The wrist frame straddles the end of the robot's upper arm. I need the piece on each side that carries the pivot shaft in the frame and loads the arm's bearing. From the middle plane outward:

- bearing inner ring, bore 55, outer face at 81;
- lip seal for a Ø70 running surface, from 82 to 92, where the arm's hub ends;
- frame plate from 150 to 222, bored Ø100, with fourteen M8 threads on a 120 circle in its outer face;
- a 0.5 shim on that face, which sets the preload.

The shaft is Ø55 and is gripped by a locking assembly 55 × 85 × 24 that is tightened from outside. The pivot carries 11 kN over both sides, double that in a hard stop. Dusty hall; 80 a year.

One turned piece can do all four jobs: centre in the frame, hold the shaft, run in the seal and press on the bearing. I use C45 bar, blackened.

The Ø100 body, with 0.05 of play, fills the frame's bore and reaches on to 4 mm from the arm's hub. It backs up the shaft close to the bearing, where a short bush would leave it free over the gap. The last 15 mm neck down to Ø70, pass through the seal and end on the bearing's inner ring. A 1 mm chamfer opens the seal's lip. Turned C45 has only about 200 HB, and dust under the lip would wear a groove in it. So I have the Ø70 neck induction-hardened to 55 HRC, 1 to 2 mm deep, and plunge-ground to Ra 0.2 to 0.8. The grinding stops 3 mm short of the shoulder, at 93, which is clear of the seal. Hardening can draw in the 7.5 mm wall, so the Ø55 bore is finished after it.

Outside, a Ø140 flange bears on the shim, so a change of shim moves the whole bush and sets the preload. A recess Ø85, 24 deep, takes the locking assembly with its screws facing out. The fourteen M8 heads are sunk 8.5 and lie below the flange's face.

The model, in build123d:

```python
"""Wrist bush."""

import math
from collections import namedtuple
from build123d import *

PLAY = 0.05
LEAD_IN = 1
CLEARANCE = {4: 4.5, 5: 5.5, 6: 6.6, 8: 9, 10: 11, 12: 13.5, 16: 17.5, 20: 22}
COUNTERBORE = {4: 8, 5: 10, 6: 11, 8: 15, 10: 18, 12: 20, 16: 26, 20: 40}
Holes = namedtuple("Holes", "plane points d depth kind pitch pilot sink lead")
Seat = namedtuple("Seat", "plane point face steps groove lead", defaults=(None, 5))      # lead: the height of the rough face
Band = namedtuple("Band", "plane point bore face lead", defaults=(4,))
Fork = namedtuple("Fork", "shaft bearing width cone cup seal sleeve body flange thick circle screw count lock lock_width lock_screw hub face")
ELBOW_PIVOT = Fork(shaft=70, bearing=125, width=26.25, cone=24, cup=21, seal=12, sleeve=90, body=122, flange=160, thick=10, circle=142, screw=10, count=12, lock=110, lock_width=28, lock_screw=10, hub=92, face=138)
WRIST_PIVOT = Fork(shaft=55, bearing=100, width=22.75, cone=21, cup=18, seal=10, sleeve=70, body=100, flange=140, thick=14, circle=120, screw=8, count=14, lock=85, lock_width=24, lock_screw=8, hub=92, face=222)


def polar(r, angle, centre=(0, 0)):
    return centre[0] + r * math.cos(math.radians(angle)), centre[1] + r * math.sin(math.radians(angle))


def circle_of(d, count, centre=(0, 0), start=0):
    return [polar(d / 2, start + 360 * k / count, centre) for k in range(count)]


def half_section(profile):
    """The face that is revolved about z: (radius, z) corners, or (radius, z, chamfer)."""
    return Face(Wire.make_polygon([(r, 0, z) for r, z in chamfered(profile)]))


def chamfered(profile):
    points = []
    for k, (r, z, *size) in enumerate(profile):
        if size:
            for other in (profile[k - 1], profile[(k + 1) % len(profile)]):
                way = Vector(other[0] - r, other[1] - z).normalized() * size[0]
                points.append((r + way.X, z + way.Y))
        else:
            points.append((r, z))
    return points


def turned(profile):
    with BuildPart() as piece:
        revolve(half_section(profile), Axis.Z)
    return piece.part


def near(z):
    return Plane.XY.offset(z)


def drilled(plane, points, d, depth, sink=None, lead=0):
    """Plain holes; sink is (diameter, depth) of a counterbore, and lead how far rough metal may stand above the plane."""
    return Holes(plane, points, d, depth, "drill", 0, depth, sink, lead)


def cleared(plane, points, size, depth, sunk=0, lead=0):
    return drilled(plane, points, CLEARANCE[size], depth, (COUNTERBORE[size], sunk) if sunk else None, lead)


def pilot_size(holes):
    return {"tap": round(holes.d - holes.pitch + 1e-3, 1), "ream": holes.d - 0.2, "drill": holes.d}[holes.kind]


def hole_cutter(holes, run_out):
    """With run_out, a blind thread up to M12 ends in the cone that the lead of its tap leaves."""
    r, core, top = holes.d / 2, pilot_size(holes) / 2, holes.lead
    mouth = [(holes.sink[0] / 2, top), (holes.sink[0] / 2, -holes.sink[1]), (r, -holes.sink[1])] if holes.sink else [(r, top)]
    below = [(core, -depth) for depth in sorted({holes.depth, holes.pilot})] if core < r else []
    tapers = run_out and holes.d <= 12 and holes.kind == "tap" and holes.pilot == holes.depth + 2 * holes.pitch
    end = [(r, 0.5 - holes.depth), below[-1]] if tapers else [(r, -holes.depth), *below]
    return turned([(0, top), *mouth, *end, (0, -holes.pilot - 0.6 * core)])


def seat_cutter(seat):
    points, level = [(0, seat.lead), (seat.face / 2, seat.lead), (seat.face / 2, 0)], 0
    for k, (d, depth) in enumerate(seat.steps):
        points.append((d / 2, -level) if k else (d / 2, 0, LEAD_IN))
        if seat.groove and not k:
            size, start, width = seat.groove
            points += [(d / 2, -start), (size / 2, -start), (size / 2, -start - width), (d / 2, -start - width)]
        points.append((d / 2, -depth))
        level = depth
    return turned([*points, (0, -level)])


def face_cutter(feature):
    if isinstance(feature, Seat):
        return seat_cutter(feature)
    if isinstance(feature, Band):
        return turned([(feature.bore / 2, 0), (feature.face / 2, 0), (feature.face / 2, feature.lead), (feature.bore / 2, feature.lead)])
    return Solid.make_box(*feature.size, feature.lead, Plane((-feature.size[0] / 2, -feature.size[1] / 2, 0)))


def machine(features, run_out=False):
    """Cuts a table of faced pads and bands, bored seats and holes from the piece that is being built."""
    faces = [f.plane.location * Pos(*f.point) * face_cutter(f) for f in features if not isinstance(f, Holes)]
    holes = [f.plane.location * Pos(*point) * cutter for f in features if isinstance(f, Holes) for cutter in [hole_cutter(f, run_out)] for point in f.points]
    for cutters in (faces, holes):
        if cutters:
            add(cutters, mode=Mode.SUBTRACT)


SHIM = 0.5                                # under each bush's flange; chosen at assembly, in steps of 0.1, for the bearings' preload


def bush_points(pivot):
    return circle_of(pivot.circle, pivot.count, start=180 / pivot.count)


def bush_sunk(pivot):
    return 0 if pivot is ELBOW_PIVOT else pivot.screw + 0.5


def bush_profile(pivot):
    """The flange bears on a shim ring, which lies on z = 0; the sleeve runs inside the lip seal and preloads the bearing's cone."""
    neck, end = pivot.hub + 4 - pivot.face, pivot.hub - pivot.seal - 1 - pivot.face
    body, floor = (pivot.body - PLAY) / 2, pivot.thick - pivot.lock_width
    return [(pivot.shaft / 2, end, 0.5), (pivot.sleeve / 2, end, LEAD_IN), (pivot.sleeve / 2, neck), (body, neck, LEAD_IN), (body, SHIM), (pivot.flange / 2, SHIM),
            (pivot.flange / 2, pivot.thick, 1), (pivot.lock / 2, pivot.thick, 0.5), (pivot.lock / 2, floor), (pivot.shaft / 2, floor, 0.5)]


def bush_features(pivot):
    return [cleared(near(pivot.thick), bush_points(pivot), pivot.screw, pivot.thick + 1, bush_sunk(pivot))]


# The neck is the seal's track: induction-hardened to 55 HRC, then plunge-ground to Ra 0.2 to 0.8 up to 3 from the shoulder; the bore is finished after hardening
profile = bush_profile(WRIST_PIVOT)
features = bush_features(WRIST_PIVOT)

with BuildPart() as piece:
    revolve(half_section(profile), Axis.Z)
    machine(features)

result = piece.part
```
